The adapter centres a small servo motor on a bearing housing, in line with a ball screw.

Measure from the housing's end face, x = 0, with the motor toward +x.

- Housing: 36 mm bore, 10.5 mm deep, with a 0.5 mm lead-in chamfer at its mouth; four M3 threads on a 34 mm square.
- Motor: face at x = 7, 25 mm square, pilot 19.96 mm across and 2 mm long. Two M3 threads, 6 mm deep, on a 28 mm circle at opposite corners; they open toward the housing.
- Coupling: 19 mm across, fitted to the motor first. It passes through the adapter and starts to slip over the screw's end 8.5 mm before the motor is home.
- It tolerates 0.1 mm of offset between the shafts.
- Peak motor torque is 0.29 N m.
- The outline may be up to 45 mm square.
- Clean, dry surroundings. Make 300 a year.

Two pilots must run true to each other, so spigot and motor bore are cut in one set-up, from 6061-T6. Each fit has 0.04 mm of play on diameter, so together they nominally allow 0.04 mm of offset, against the coupling's 0.1 mm.

The plate is 40 mm square and 7 mm thick. Its 35.96 mm spigot is 10 mm long. After the lead-in chamfers 9 mm still guides, so the motor is centred before the coupling meets the screw at 8.5 mm.

A plain 20 mm bore takes the motor's pilot and also clears the 19 mm coupling. The motor's threads face the housing, so its two screws go in from the spigot end. Their counterbores are 12 mm deep and leave 5 mm under the heads. About 1 mm of wall remains on either side of each.

Four 3.4 mm holes outside the motor's outline let the whole unit be screwed on from behind.

CAD program (OpenSCAD, mm):

```openscad
// Motor adapter.

$fn = 96;
eps = 0.01;

LEAD_IN = 0.5;
CLEAR_M3 = 3.4;
COUNTERBORE_M3 = 6;

PILOT_PLAY = 0.04;
ADAPTER_T = 7;
ADAPTER_SQ = 40;
ADAPTER_CORNER = 1;
ADAPTER_PITCH = 34;
SPIGOT_D = 36;
SPIGOT_L = 10;  // it guides the motor before the coupling meets the screw
MOTOR_SEAT = SPIGOT_L + 2;
MOTOR_PILOT_D = 20;
MOTOR_CIRCLE = 28;
MOUNT_ANGLES = [45, 225];

// A cylinder along Z, from z0 to z1.
module rod(d, z0, z1) {
    translate([0, 0, z0])
        cylinder(d = d, h = z1 - z0);
}

module plate() {
    linear_extrude(ADAPTER_T)
        hull() {
            square([ADAPTER_SQ, ADAPTER_SQ - 2 * ADAPTER_CORNER], center = true);
            square([ADAPTER_SQ - 2 * ADAPTER_CORNER, ADAPTER_SQ], center = true);
        }
}

module spigot() {
    d = SPIGOT_D - PILOT_PLAY;
    rotate_extrude()
        polygon([
            [0, -SPIGOT_L],
            [d / 2 - LEAD_IN, -SPIGOT_L],
            [d / 2, -SPIGOT_L + LEAD_IN],
            [d / 2, eps],
            [0, eps]
        ]);
}

module pilot_bore() {
    rod(MOTOR_PILOT_D, -SPIGOT_L - eps, ADAPTER_T + eps);
    translate([0, 0, ADAPTER_T - LEAD_IN])
        cylinder(r1 = MOTOR_PILOT_D / 2,
                 r2 = MOTOR_PILOT_D / 2 + LEAD_IN + eps,
                 h = LEAD_IN + eps);
}

module adapter_holes() {
    for (i = [-1, 1], j = [-1, 1])
        translate([i * ADAPTER_PITCH / 2, j * ADAPTER_PITCH / 2, 0])
            rod(CLEAR_M3, -eps, ADAPTER_T + eps);
}

// Motor screws, with their heads sunk from the spigot's end; the angles start at +Y.
module motor_holes() {
    for (a = MOUNT_ANGLES)
        rotate([0, 0, a])
            translate([MOTOR_CIRCLE / 2, 0, 0]) {
                rod(CLEAR_M3, -SPIGOT_L - eps, ADAPTER_T + eps);
                rod(COUNTERBORE_M3, -SPIGOT_L - eps, -SPIGOT_L + MOTOR_SEAT);
            }
}

module adapter() {
    // Drawn along Z, then laid along X
    rotate([90, 0, 90])
        difference() {
            union() {
                plate();
                spigot();
            }
            pilot_bore();
            adapter_holes();
            motor_holes();
        }
}

adapter();
```
